A pump's lower bearing gets its oil from a spinning steel cone, which drives a thin film upward. Design the piece that brings oil to this cone from two soaked felt rings.
- Datum: floor of the cup that holds everything, 34 mm in bore.
- Felt rings: 18 mm bore, 5 mm thick, one under this piece and one on top. A metal ring 13 mm above the floor closes the space, so 3 mm remains.
- Cone: 8.5 mm in diameter at 1.8 mm above the floor, and 1 mm wider for every 6 mm of height.
- The cone turns at 60,000 rpm and can shift 0.2 mm sideways. Contact must last, without scratching it or pushing it to one side.
- The piece must not turn with the cone.
- Mineral oil, rough vacuum.
- 2,000 a year, plus spares for oil changes.

Oil has to cross from still felt to a surface moving at π x 9.2 mm x 1,000 per second = 29 m/s. Felt does this without a pump: it draws oil from the rings by capillary action, and it is too soft to scratch steel.

The wick is 2 mm thick and lies 5 to 7 mm above the floor, where the cone measures 9.0 to 9.4 mm. Two fingers end 8.8 mm apart, so each overlaps the cone by up to 0.28 mm. That is light contact, yet more than the 0.2 mm sideways shift. The fingers face each other, so their pushes cancel. They are only 3.5 mm wide, which limits rubbing and heat.

The rest is a ring with the felts' 18 mm bore, which gives it a broad face against both. Its 34.4 mm outside is squeezed into the 34 mm cup and keeps it from turning.

A steel-rule die cuts the whole outline from sheet in one stroke.

CAD program (build123d, mm):

```python
"""Wick. Its underside is at z = 0, 5 mm above the cup's floor."""

from build123d import *

CUP_BORE = 34
FELT_D = CUP_BORE + 0.4
FELT_BORE = 18
WICK_T = 2
WICK_EYE_D = 8.8
WICK_FINGER = 3.5

with BuildPart() as wick:
    with BuildSketch() as plan:
        Circle(FELT_D / 2)
        Circle(FELT_BORE / 2, mode=Mode.SUBTRACT)
        with PolarLocations(WICK_EYE_D / 2, 2):  # fingers that wipe the cone
            Rectangle(FELT_BORE / 2, WICK_FINGER, align=(Align.MIN, Align.CENTER))
        fillet(plan.face().inner_wires()[0].vertices(), 0.8)
    extrude(amount=WICK_T)

result = wick.part
```
